Grease from a robot joint's reduction gear must not reach the motor and brake behind it. Design the partition between them.

Zero is the gear's rim face; positive is toward the motor. The housing's seat is at +3, and the gear is clamped to it through your part. The housing bore is 142 mm.

- Twelve M5 screws on a 132 mm circle, the first at 15°.
- A 3 mm dowel at 270° on the same circle.
- A sensor lead at 90° on that circle; its 3 × 6 mm plug must pass, long side along the circle.
- An O-ring in the gear's rim, radius 57 to 59 mm, seals on your face.
- A 45 mm shaft turns at 2020 rpm in the middle. Its lip seal is 45 × 55 × 4 mm.

Within radius 35 mm there is 12 mm free toward the gear. Peak gear torque is 330 N m. We need 8,000 a year.

This is a clamped spacer as much as a seal carrier, so its two faces must be flat and parallel. I turn it from 6061-T6 bar, then drill and slot it.

The plate is 3 mm thick where the gear clamps it. The lip seal is 4 mm wide, so the middle grows into a shallow hub that stands 2.5 mm toward the gear. It gives the seal its full seat with a 1.5 mm floor behind. The seat opens toward the motor. The floor's hole is 47 mm, 1 mm clear of the shaft all round.

The screws have 5.5 mm holes and the dowel 3.2 mm. Torque passes by friction under the screws: 330/0.066/12 = 417 N at each.

The lead's slot is 7 × 4 mm with R1.2 corners. Fully round ends would catch the plug's square corners. The face under the O-ring stays unbroken.

The part in CadQuery (millimetres):

```python
"""Large seal plate."""

import cadquery as cq

LEAD_IN = 0.5
GEAR_SCREWS = 12
SEAL_W = 4
DOWEL_D = 3
DOWEL_PLAY = 0.2
READER_SLOT = (7, 4)
READER_CORNER = 1.2
SCREW_HOLE = 5.5

gear_r = 71
gear_screw_r = 66
shield_t = 3  # seal plate
land_r = 22.5  # under the shaft seal
seal_r = 27.5

nose = shield_t - SEAL_W - 1.5
nose_r = seal_r + 3
plate_r = gear_r - 0.03


def reader_slot():
    """Its ends are square, so that the corners of the output encoder's plug pass."""
    return (
        cq.Workplane("XY", origin=(0, gear_screw_r, 0))
        .rect(*READER_SLOT)
        .extrude(shield_t)
        .edges("|Z")
        .fillet(READER_CORNER)
    )


def make_seal_plate():
    plate = (
        cq.Workplane("XZ")
        .polyline([
            (land_r + 1, nose),
            (nose_r - LEAD_IN, nose),
            (nose_r, nose + LEAD_IN),
            (nose_r, 0),
            (plate_r - 0.3, 0),
            (plate_r, 0.3),
            (plate_r, shield_t - LEAD_IN),
            (plate_r - LEAD_IN, shield_t),
            (seal_r + LEAD_IN, shield_t),
            (seal_r, shield_t - LEAD_IN),
            (seal_r, shield_t - SEAL_W),
            (land_r + 1, shield_t - SEAL_W),
        ])
        .close()
        .revolve(360, (0, 0), (0, 1))
    )
    # The gear's bolt circle, with a slot for the output encoder's lead and a dowel opposite.
    screws = (
        cq.Workplane("XY")
        .polarArray(gear_screw_r, 180 / GEAR_SCREWS, 360, GEAR_SCREWS)
        .circle(SCREW_HOLE / 2)
        .extrude(shield_t)
    )
    dowel = (
        cq.Workplane("XY", origin=(0, -gear_screw_r, 0))
        .circle((DOWEL_D + DOWEL_PLAY) / 2)
        .extrude(shield_t)
    )
    return plate.cut(screws).cut(reader_slot()).cut(dowel)


result = make_seal_plate()
```
